Wanted, 300 a year: the left side and lower front of an ethanol-wiped laboratory cabinet, up to 4.5 kg. From the front left corner at bench level (x right, y back, z up) it spans z 15 to 700, y 0 to 378.5, leaves y 0 to 98 above z 458.5 for a hood, meets a pump bay at x 272, and holds floor and roof edges at x 1.5 and a back cover's M4 screws at x 12, z 130, 380 and 630. A 214 x 216 gas panel centred at x/z 133/307 has M4 studs with 5.5 mm flanges at ±100/±101 from there, and fittings passing the wall within x 50 to 210 and z 220 to 398; M4 studs for 0.64 kg of mains units stand at y/z 124/540, 236/540, 281/560, 329/560, 281/400 and 329/400, and earth studs at 250/682, 140/672 and 345/480.

Side and front are one sheet of 1.5 mm DC01 steel, laser-cut and bent three times, so the corner that faces the user is a bend and needs no weld. The piece weighs about 0.34 m² x 11.8 kg/m² = 4.0 kg; 2 mm sheet would bring 5.3 kg.

Above z 458.5 the front stops and the side steps back to y 98, which frees the hood's space. A 20 mm flange at the rear takes clinch nuts for the cover, so its screws can be undone from outside. The same width is turned in at x 272, where it stiffens the front's free edge and gives the pump bay a flat face.

The gas panel's opening is 182 x 190 mm. It passes these fittings and still leaves the panel a lap of 16 mm at the sides and 13 mm above and below. Holes of 6 mm pass the 5.5 mm flanges of its four M4 studs with 0.25 mm to spare all round. The mains units' studs are pressed into 4 mm holes.

The model, in FreeCAD:

```python
"""Left wall. The left side and the pale front, in one."""

import FreeCAD as App
import Part
from FreeCAD import Vector

WIDTH, DEPTH, TOP, FLOOR = 370, 380, 700, 15
SHEET, BEND_R, FLANGE = 1.5, 1.5, 20
SEAM = 460
CORNER = 98                                 # the hood's depth, and what the pump bay takes off front and side
FRONT_END, BACK, SHELF = WIDTH - CORNER, DEPTH - SHEET, SEAM - SHEET
COVER_SCREWS = [(x, z) for x in (12, WIDTH - 12) for z in (130, 380, 630)]
STUD_CLEAR = 6                              # passes the flange of an M4 weld stud
SUPPLY_PITCH = 112
RELAY_PITCH = 48
SUPPLY, CUT_OFF, RELAY = (180, 540), (305, 560), (305, 400)
WALL_STUDS = [(y + s * pitch / 2, z) for (y, z), pitch in ((SUPPLY, SUPPLY_PITCH), (CUT_OFF, RELAY_PITCH), (RELAY, RELAY_PITCH)) for s in (-1, 1)]
MAINS_EARTHS = [(250, 682), (140, 672), (345, 480)]  # one each for inlet, supply and blanket
GAS_PANEL = (133, 307)
GAS_STUDS = [(GAS_PANEL[0] + x, GAS_PANEL[1] + z) for x in (-100, 100) for z in (-101, 101)]


def pad(at, size, r):
    """A rectangle with round corners, extruded."""
    depth = 3 * SHEET
    box = Part.makeBox(size[0], depth, size[1], Vector(at[0] - size[0] / 2, -SHEET, at[1] - size[1] / 2))
    return box.makeFillet(r, [e for e in box.Edges if abs(e.Length - depth) < 0.01])


def pierce(shape, d, points, axis):
    reach = 2 * SHEET
    return shape.cut([Part.makeCylinder(d / 2, 2 * reach, p - axis * reach, axis) for p in points])


def round_bends(shape, corners, r):
    """Fillet the upright edges that stand on the given corners."""
    middles = [Vector(x, y, (FLOOR + TOP) / 2) for x, y in corners]
    edges = [e for e in shape.Edges if any(e.CenterOfMass.distanceToPoint(m) < 0.01 for m in middles)]
    return shape.makeFillet(r, edges)


# Sheet with square bends
outer = [(0, BACK), (0, 0), (FRONT_END, 0)]
inner = [(SHEET, BACK - SHEET), (SHEET, SHEET), (FRONT_END - SHEET, SHEET)]
outline = [(FLANGE, BACK)] + outer + [(FRONT_END, FLANGE), (FRONT_END - SHEET, FLANGE)] + inner[::-1] + [(FLANGE, BACK - SHEET)]
strip = Part.Face(Part.makePolygon([Vector(x, y, FLOOR) for x, y in outline + outline[:1]]))
wall = strip.extrude(Vector(0, 0, TOP - FLOOR))
wall = round_bends(wall, inner, BEND_R)
wall = round_bends(wall, outer, BEND_R + SHEET)

wall = wall.cut(Part.makeBox(WIDTH, CORNER, TOP - SHELF, Vector(0, 0, SHELF)))
wall = wall.cut(pad(GAS_PANEL, (182, 190), 5))
wall = pierce(wall, STUD_CLEAR, [Vector(x, 0, z) for x, z in GAS_STUDS], Vector(0, 1, 0))
wall = pierce(wall, 4, [Vector(0, y, z) for y, z in WALL_STUDS + MAINS_EARTHS], Vector(1, 0, 0))
wall = pierce(wall, 5.4, [Vector(x, BACK, z) for x, z in COVER_SCREWS[:3]], Vector(0, 1, 0))

result = wall
Part.show(result)
```
